Three plungers, each with an 11.7 mm stroke and 120° apart, are driven by this shaft at 1,440 rpm. From its middle, the connecting rods sit at −44, 0 and 44 mm; their big ends are split, 32 mm in bore and 19.4 mm wide, with a 2 mm chamfer at each end of the bore. Tapered roller bearings, 30 mm in bore and 17.25 mm wide, seat against shoulders at ±57 mm. A 28 mm shaft seal runs at 80 to 87 mm. A pulley bushing of 24 mm bore with an 8 × 7 mm key grips from 139 to 170 mm. The shaft goes into its housing endways through a 62 mm bearing seat. Each plunger pushes with up to 9.1 kN, two at a time, and the drive torque peaks at 57 Nm. It runs in splashed oil; 1,000 a year.

An 11.7 mm stroke needs a throw of only 5.85 mm, so all three 32 mm pins fit inside a plain 48 mm barrel. That lets the shaft be turned from 42CrMo4 bar in offset jaws, with no forging die, and the barrel passes through the 62 mm bearing seat.

With two neighbouring plungers loaded and the shaft held at the bearings' middles, the middle pin sees about 397 Nm, or 123 MPa in bending before the fillet's concentration. The pins therefore end in ground 2 mm fillets. They are 20 mm wide, which leaves the rods 0.6 mm of side play, and are induction hardened because the rods run directly on them.

The pulley end steps down from 30 mm at the bearing to 28 mm at the seal and 24 mm at the bushing, so each part slides over the next without scraping its seat. The keyway is 36 mm long and 4 mm deep. Journals, pins and seal land are ground.

CAD program (OpenSCAD, mm):

```openscad
// Crankshaft.

$fn = 96;

PUMP_SHAFT_D = 24;
SHAFT_END = 172;
PUMP_KEY = [8, 7, 4];
KEY_X = 150;
KEY_L = 36;
PITCH = 44;
THROW = 11.7 / 2;
THROWS = [[-PITCH, 120], [0, 0], [PITCH, 240]];  // place along the shaft, angle
PIN_D = 32;
PIN_W = 20;
PIN_FILLET = 2;
WEB_D = 48;
WEB_X = 56;
JOURNAL_D = 30;
JOURNAL_X = 57;
LAND_D = 28;
SEAL_LAND = 92;
JOURNAL_FIT = JOURNAL_D + 0.02;  // press seat for the cones
PIN_PLAY = 0.06;
CRANK = [
    [JOURNAL_D - 2, -75], [JOURNAL_FIT, -74], [JOURNAL_FIT, -JOURNAL_X],
    [37, -JOURNAL_X], [37, -WEB_X], [WEB_D, -WEB_X],
    [WEB_D, WEB_X], [37, WEB_X], [37, JOURNAL_X],
    [JOURNAL_FIT, JOURNAL_X], [JOURNAL_FIT, 74], [LAND_D, 76],
    [LAND_D, SEAL_LAND], [PUMP_SHAFT_D, SEAL_LAND + 6],
    [PUMP_SHAFT_D, SHAFT_END - 1], [PUMP_SHAFT_D - 2, SHAFT_END]
];

// Revolves [diameter, z] points, closed along the axis.
module spin(outline) {
    points = concat(
        [[0, outline[0][1]]],
        [for (p = outline) [p[0] / 2, p[1]]],
        [[0, outline[len(outline) - 1][1]]]
    );
    rotate_extrude() polygon(points);
}

// A round-ended parallel key, where it lies in its shaft.
module make_key(shaft, key) {
    translate([shaft / 2 - key[2], 0, KEY_X])
        rotate([0, 90, 0])
            linear_extrude(key[1])
                hull()
                    for (side = [-1, 1])
                        translate([side * (KEY_L - key[0]) / 2, 0])
                            circle(d = key[0]);
}

function throw(angle) = [-THROW * cos(angle), THROW * sin(angle)];

module gap_profile() {
    offset(r = PIN_FILLET)
        offset(delta = -PIN_FILLET)
            square([PIN_D, PIN_W], center = true);
}

module gap() {
    rotate_extrude()
        translate([(PIN_D - PIN_PLAY) / 2 + PIN_D / 2, 0])
            gap_profile();
}

difference() {
    spin(CRANK);
    for (t = THROWS)
        translate([throw(t[1])[0], throw(t[1])[1], t[0]])
            gap();
    make_key(PUMP_SHAFT_D, PUMP_KEY);
}
```
